- **Job:** carries one drive wheel of a 60 kg robot and slides up and down with it on two vertical rods.
- **Guides:** two ball bushes, 21 mm outside and 57 long, 38 mm either side of the middle. Circlips hold them; the inner faces of their grooves are 43.4 mm apart.
- **Axle:** 17 mm, with two level flats 14 mm apart. It crosses midway between the bushes, 9 mm below their mid-height, and must come out downward for a wheel change.
- **Clamp:** a steel strap 42 × 30 × 10 mm under the axle, with four M6 × 20 screws at 29 × 16 mm.
- **From above:** a spring foot, 32 mm across, presses on the middle with 77 N.
- **Room:** the brake starts 17 mm outboard of the rods' plane; pillars begin 81 mm either side of the middle.
- **Loads:** 294 N at the tyre, 57 mm outboard; 15 N m motor torque.
- 4,000 a year.

Two bush seats must be parallel, and the axle square to them. Milling cuts both seats, the axle channel and the strap's recess in one set-up, so they share one accuracy. Aluminium 6061-T6 keeps the unsprung weight down.

The block is 106 × 30 × 43.2 mm. Its height nearly fills the space between the circlips, so they hold the bushes without further parts. The full 43.4 mm between the grooves could be 0.1 mm too high: the grooves of such bushes may lie 0.3 mm closer, 45.7 mm over their outer faces, and two 1.2 mm circlips then leave 43.3 mm. So the height is 43.2 mm, +0/−0.1. At the other end of both tolerances a bush can shift 0.5 mm along its rod, which a sliding guide doesn't mind. The 30 mm width leaves 4.5 mm of wall round each bush and 2 mm to the brake.

The axle lies in a channel 17.1 mm wide, open downward, with its upper flat on the floor; the flats take the motor torque. The recess goes 0.5 mm deeper than the axle's lower flat, so the strap bears on the axle alone and clamps it hard.

Above the channel 23.5 mm of metal remains. Four M6 threads, 15 mm deep, take 9.5 mm of each screw, over one and a half diameters. The top stays flat for the spring foot.

CAD program (CadQuery, mm):

```python
"""Motor bracket, drawn upside down with its top face on z = 0. The axle is clamped from below, so that a wheel is changed from under the robot."""

import cadquery as cq

PLATE_Z = 32
PLATE_T = 4
PLATE_TOP = PLATE_Z + PLATE_T
WHEEL_D = 165
AXLE_Z = WHEEL_D / 2
AXLE_D = 17
AXLE_FLATS = 14
ROD_X = 38
DROOP = 22
BUMP_H = 5
BUSH_D = 21
BUSH_L = 57
BUSH_SPAN = 46
BUSH_GROOVE_W = 1.3
BUSH_Z = PLATE_TOP + BUMP_H + DROOP
BRACKET_L, BRACKET_W, BRACKET_H, BRACKET_CORNER = 106, 30, 43.2, 6  # height +0/-0.1: the circlips may leave only 43.3
BRACKET_Z = BUSH_Z + (BUSH_L - BUSH_SPAN) / 2 + BUSH_GROOVE_W  # level with the inner face of the bushes' lower groove
AXLE_CAP_L = 42
AXLE_CAP_HOLES = (29, 16)
CHANNEL_W, CHANNEL_DEPTH = AXLE_D + 0.1, AXLE_Z + AXLE_FLATS / 2 - BRACKET_Z
RECESS_W, RECESS_DEPTH = AXLE_CAP_L + 2, CHANNEL_DEPTH - AXLE_FLATS + 0.5  # the strap bears on the axle alone
CAP_THREAD_DEPTH, CAP_DRILL_DEPTH = 15, 20
LEAD_IN = 0.5

bracket = (
    cq.Workplane("XY")
    .box(BRACKET_L, BRACKET_W, BRACKET_H, centered=(True, True, False))
    .edges("|Z")
    .fillet(BRACKET_CORNER)
    .faces(">Z")
    .workplane(origin=(0, 0, 0))
    .pushPoints([(ROD_X, 0), (-ROD_X, 0)])
    .cskHole(BUSH_D, BUSH_D + 2 * LEAD_IN, 90)
    .faces(">Z")
    .workplane(origin=(0, 0, 0))
    .rect(RECESS_W, BRACKET_W)
    .cutBlind(-RECESS_DEPTH)
    .faces(">Z")
    .workplane(origin=(0, 0, 0))
    .rect(CHANNEL_W, BRACKET_W)
    .cutBlind(-CHANNEL_DEPTH)  # the axle's flat lies on this channel's floor
)
for d, depth in ((6, CAP_THREAD_DEPTH), (5, CAP_DRILL_DEPTH)):
    bracket = (
        bracket.faces(">Z")
        .workplane(offset=-RECESS_DEPTH, origin=(0, 0, 0))
        .rarray(*AXLE_CAP_HOLES, 2, 2)
        .hole(d, depth)
    )

result = bracket
```
